This part carries the right side of a basin's lid on its pivot, and screens that side from spray. Datum: the pivot axis, with the lid open and upright.

1. Lid: 0.8 mm steel, its inner face 57 mm behind the pivot. It is flat from 271 to 325 mm off the middle plane.
2. Pivot: 7 mm shoulder screw. A 14 mm washer bears on the part's outer face, 292.5 mm off the middle plane, and a 14 mm disc spring on its inner face. They leave 1.2 mm between them, for bare metal: the part is painted, but not where they rub.
3. The basin's rear rim, 40 mm above the pivot and 13 to 41 mm behind it in this part's plane, must stop the lid upright.
4. The lid shuts by turning 92 degrees forwards. A grid then lies 48 mm below the pivot.
5. Screen at least 70 mm deep and 300 mm high.
6. Lid: 3.2 kg, shared by two sides.
7. 3,000 a year.

Hinge arm, stop and splash screen all lie in one plane, so one sheet can be all three. It is steel DC01, 1.2 mm, which fills the space on the pivot screw exactly. It is laser cut with a single bend.

The screen runs from 40 to 395 mm above the pivot and is 80 mm deep. Its rear edge is folded into a 20 mm flange that lies on the lid's flat strip, from 272.5 to 292.5 mm off the middle plane, for spot welds.

At the bottom the sheet narrows to an eye of 18 mm with a 7.3 mm hole. The eye gives the washer and spring a full face to rub on. The shoulder left behind it, 40 mm up, lands on the rear rim and stops the lid upright.

With the lid shut, the screen's lowest corner region hangs about 37 mm below the pivot, 11 mm above the grid. That free corner is rounded to 18 mm. Two 4 mm holes complete the outline.

CAD program (OpenSCAD, mm):

```openscad
// Wing right.

$fn = 96;

RIM_Z = 1020;
PIVOT_Z = 980;
LID_OFF = 57;
WING_T = 1.2;
WING_TOP = 395;
WING_DEEP = 80;
WING_FLANGE = 20;
WING_EYE = 9;
PIVOT_HOLE = 7.3;
WING_HOLE = 4;
WING_HOLES = [[385, 28], [52, -15]];
WING_CORNER = 18;

eps = 0.1;

// Points of an arc about c, from angle a0 to a1.
function arc(c, r, a0, a1, n = 24) =
    [for (i = [0:n]) let (a = a0 + (a1 - a0) * i / n) c + r * [cos(a), sin(a)]];

// Sheet bent along x, from the wing's plane up to the flange; inside radius t.
module strip(edge, flange, t, x0, x1) {
    bend = [edge - 2 * t, 2 * t];
    translate([x0, 0, 0])
        rotate([90, 0, 90])
            linear_extrude(x1 - x0)
                polygon(concat(
                    [[edge - 3 * t, 0]],
                    arc(bend, 2 * t, -90, 0),
                    [[edge, flange], [edge - t, flange]],
                    arc(bend, t, 0, -90),
                    [[edge - 3 * t, t]]
                ));
}

// About the pivot, x up the open lid; the shoulder stops it on the basin's rim.
module wing_outline() {
    shoulder = RIM_Z - PIVOT_Z;
    back = LID_OFF - 2 * WING_T;
    front = LID_OFF - WING_DEEP;
    polygon(concat(
        [[0, -WING_EYE], [shoulder, front]],
        arc([WING_TOP - WING_CORNER, front + WING_CORNER], WING_CORNER, -90, 0),
        [[WING_TOP, back], [shoulder, back], [shoulder, WING_EYE], [0, WING_EYE]]
    ));
    circle(WING_EYE);
}

difference() {
    union() {
        linear_extrude(WING_T)
            wing_outline();
        strip(LID_OFF, WING_FLANGE, WING_T, RIM_Z - PIVOT_Z, WING_TOP);
    }
    translate([0, 0, -eps])
        cylinder(d = PIVOT_HOLE, h = WING_T + 2 * eps);
    for (p = WING_HOLES)
        translate([p[0], p[1], -eps])
            cylinder(d = WING_HOLE, h = WING_T + 2 * eps);
}
```
